- A lift frame slides on two upright posts. The left post runs in fixed bushes; this part guides the right one without fighting it.
- Datum: the point where the post's axis meets the axis of a crosswise housing bore.
- Post: hardened and ground, 20 mm, 60 mm of stroke.
- Housing: a 34 mm bore through an aluminium block 31.75 mm thick, square to the post and running across the robot.
- It must hold the post fore and aft against about 0.6 kN when the robot brakes. It must give way to errors in the posts' spacing, and to a post that leans fore or aft.
- One per robot, 600 a year.

Two fixed guides would bind as soon as the posts' spacing was slightly off. A short cylinder lying across the post solves it: it slides along its bore to take up spacing, turns in it to follow a leaning post, and still blocks movement fore and aft.

It is turned from phosphor bronze, which runs well on the hardened post, then drilled and reamed across at 20.1. The outside is 33.92 in a 34 mm bore, so it moves freely with little shake. At 0.6 kN the pressure on the post is about 1 MPa.

The length is 30 mm, within the block's thickness, and leaves 5 mm of bronze at each end beside the cross hole. Half-millimetre chamfers help it into the bore. It needs no fastener, because once the post is through it cannot leave.

The model, in FreeCAD:

```python
"""Floating bush, drawn on end: z runs along the housing's bore, and y is up, along the post."""

import FreeCAD as App
import Part
from FreeCAD import Vector

LEAD = 0.5
FLOAT_D = 34
FLOAT_L = 30
FLOAT_CLEAR = 0.08
FLOAT_BORE = 20.1


r, half = (FLOAT_D - FLOAT_CLEAR) / 2, FLOAT_L / 2
bush = Part.makeCylinder(r, FLOAT_L, Vector(0, 0, -half))
rims = [e for e in bush.Edges if isinstance(e.Curve, Part.Circle)]
bush = bush.makeChamfer(LEAD, rims)
bore = Part.makeCylinder(FLOAT_BORE / 2, 2 * FLOAT_D, Vector(0, -FLOAT_D, 0), Vector(0, 1, 0))
bush = bush.cut(bore)

result = bush
Part.show(result)
```
